A lab carousel has round pockets that take tubes of several sizes. This part seats the large tube in a pocket.

Heights are from the pocket's floor:
- Pocket: bore 44.94 mm after fitting, 31.5 mm deep; the floor has a 36 mm hole.
- An O-ring of 1.5 mm cord sits in a groove 47.4 mm across, 5.5 mm up. It should grip the part, which must push in by hand.
- Two M5 set screws press inward at 27.5 mm.
- Tube: 38 mm across, 148 mm long, flat bottom, 0.124 kg full. Its rim must stand at 150 mm, within 1 mm, and lean by no more than 2.5 mm.
- A laser looks up along the axis at the tube's floor.
- Dry dust, wet washing, 15 to 35 °C.
- Ten a year.

The tube has to stand straight, and the seat must still come out of its pocket on a warm day. I turn it from acetal, which washes well and needs no finish; ten a year would never repay a mould.

The outside is 44.8 mm. That leaves 0.14 mm in the pocket, of which the acetal takes about 0.07 when it warms by 15 °C. The O-ring has a gap of (47.4 - 44.8) / 2 = 1.3 mm, so it is squeezed by 13%. A 2 mm taper from 43.7 mm leads the part past it.

The bore is 38.3 mm and the sleeve 61.5 mm high. Play in the pocket and round the tube adds up to about 1.5 mm of lean at the rim. The wall is 3.25 mm, enough for the set screws to touch but not to clamp. They face each other, and 50 N between them closes the bore by about 0.14 mm, half of the tube's play; an M5 screw turned with 0.5 N m presses ten times as hard. So turn them in only until they touch, and let the O-ring do the holding.

A 2 mm floor puts the rim at 150 mm. Its 20 mm hole lets the laser through and leaves a broad ledge under the tube.

CAD program (CadQuery, mm):

```python
"""Tube sleeve."""

import cadquery as cq

LEAD_IN = 0.5
EDGE = 0.3
POCKET_BORE = 45
SLEEVE_SIGHT = 20
INSERT_D = POCKET_BORE - 0.2  # what stands in a pocket stays free in the pressed-in bore when warm, squeezes its O-ring by an eighth, and pulls out at about 50 N
INSERT_NOSE_D, INSERT_NOSE_L = 43.7, 2  # a lead-in of 15 degrees
SLEEVE_H, SLEEVE_FLOOR = 61.5, 2
LARGE_TUBE = (38, 148, 1.5)

bore = LARGE_TUBE[0] + 0.3
sleeve = (
    cq.Workplane("XZ")
    .polyline([
        (SLEEVE_SIGHT / 2, 0),
        (INSERT_NOSE_D / 2, 0),
        (INSERT_D / 2, INSERT_NOSE_L),
        (INSERT_D / 2, SLEEVE_H - EDGE),
        (INSERT_D / 2 - EDGE, SLEEVE_H),
        (bore / 2 + LEAD_IN, SLEEVE_H),
        (bore / 2, SLEEVE_H - LEAD_IN),
        (bore / 2, SLEEVE_FLOOR),
        (SLEEVE_SIGHT / 2, SLEEVE_FLOOR),
    ])
    .close()
    .revolve(360, (0, 0, 0), (0, 1, 0))
)

result = sleeve
```
